The deck is the load-bearing floor under a welding positioner's turntable. Use the spindle's axis at the deck's top face as datum, x right and y rearward. Steel cradle walls stand at x ±203, with a rear wall at y 180; a stud and cable lugs end at y −134 in front. A spindle housing, 130 mm in diameter with a 180 mm flange on top, has six M8 screws on a 156 mm circle, the first on the x axis. A worm gearbox hangs below at (−104.3, 111.9), 153 mm from the spindle, and that distance sets a gear mesh. It has a 70 mm spigot 4 mm high, a 40 mm hub and four M8 threads, 14 deep, on an 85 mm circle at 45°. The spindle carries 500 kg, 150 mm off centre in any direction. We need 400 a year.

The deck spans 406 mm between the walls and must hold two bores at an exact distance. It is S235, so that it can be welded in, laser cut to 406 x 310 mm from 15 mm plate.

With 500 kg off to one side, the nearer wall carries 4,905 × 353 / 406 = 4.27 kN. At the edge of the housing's bore, 138 mm from the wall, this gives 4,265 × 138 / 11,625 = 51 MPa. The thickness also gives the housing's M8 screws ample thread.

The 130 mm bore and the gearbox's 70 mm seat are milled in one set-up, so the machine fixes the gears' centres. The seat is 5 mm deep in the underside, with a 52 mm hole through for hub and shaft. The gearbox's screws are countersunk from above. The front edge stops at y −130, 4 mm short of the stud.

The model, in FreeCAD:

```python
"""Deck. The origin lies on the spindle's axis at the underside; the top face, the brief's datum, is at z = 15."""

from math import cos, radians, sin
import FreeCAD as App
import Part
from FreeCAD import Vector


def polar(radius, angle):
    return radius * cos(radians(angle)), radius * sin(radians(angle))


def ring_of(radius, count, start=0):
    return [polar(radius, start + 360 * k / count) for k in range(count)]


CLEAR = {3: 3.4, 4: 4.5, 5: 5.5, 6: 6.6, 8: 9, 10: 11, 12: 13.5}
SUNK_HEAD = 2.24  # ISO 10642 head diameter over thread diameter
LEAD_IN = 0.5
MODULE = 3
TURN_PINION_TEETH = 17
GEAR_TEETH = 85
TURN_CENTRES, TURN_PINION_ANGLE = MODULE * (GEAR_TEETH + TURN_PINION_TEETH) / 2, 133
TURN_PINION = polar(TURN_CENTRES, TURN_PINION_ANGLE)
TURN_BOX_SPIGOT, TURN_BOX_CIRCLE = 70, 85
SEAT_DEPTH, HUB_HOLE_D = 5, 52
CRADLE_HALF, SIDE_T = 215, 12
CRADLE_IN = CRADLE_HALF - SIDE_T
CRADLE_REAR = 185
DECK_T = 15
DECK_FRONT = -130
REAR_T = 5
HOUSING_D = 130
HOUSING_SCREWS = ring_of(78, 6, 0)
UP, DOWN = Vector(0, 0, 1), Vector(0, 0, -1)


def holes(shape, points, d):
    for x, y in points:
        shape = shape.cut(Part.makeCylinder(d / 2, DECK_T + 2, Vector(x, y, -1)))
    return shape


def coned(shape, points, d, mouth, z, into):
    """A cone with its mouth at z, narrowing to d along into."""
    for x, y in points:
        shape = shape.cut(Part.makeCone(mouth / 2, d / 2, (mouth - d) / 2, Vector(x, y, z), into))
    return shape


def countersunk(shape, points, size):
    shape = holes(shape, points, CLEAR[size])
    return coned(shape, points, CLEAR[size], SUNK_HEAD * size, DECK_T, DOWN)


def bored(shape, points, d):
    """A seat for a spigot, with its lead-in on the top face."""
    shape = holes(shape, points, d)
    return coned(shape, points, d, d + 2 * LEAD_IN, DECK_T, DOWN)


def spigot_seat(shape, points, spigot):
    """A seat in the underside, with a hole through for the hub."""
    shape = holes(shape, points, HUB_HOLE_D)
    for x, y in points:
        shape = shape.cut(Part.makeCylinder(spigot / 2, SEAT_DEPTH, Vector(x, y, 0)))
    return coned(shape, points, spigot, spigot + 2 * LEAD_IN, 0, UP)


TURN_BOX_SCREWS = [(TURN_PINION[0] + x, TURN_PINION[1] + y) for x, y in ring_of(TURN_BOX_CIRCLE / 2, 4, 45)]

part = Part.makeBox(2 * CRADLE_IN, CRADLE_REAR - REAR_T - DECK_FRONT, DECK_T, Vector(-CRADLE_IN, DECK_FRONT, 0))
part = bored(part, [(0, 0)], HOUSING_D)
part = spigot_seat(part, [TURN_PINION], TURN_BOX_SPIGOT)
part = holes(part, HOUSING_SCREWS, 8)
part = countersunk(part, TURN_BOX_SCREWS, 8)

result = part
Part.show(result)
```
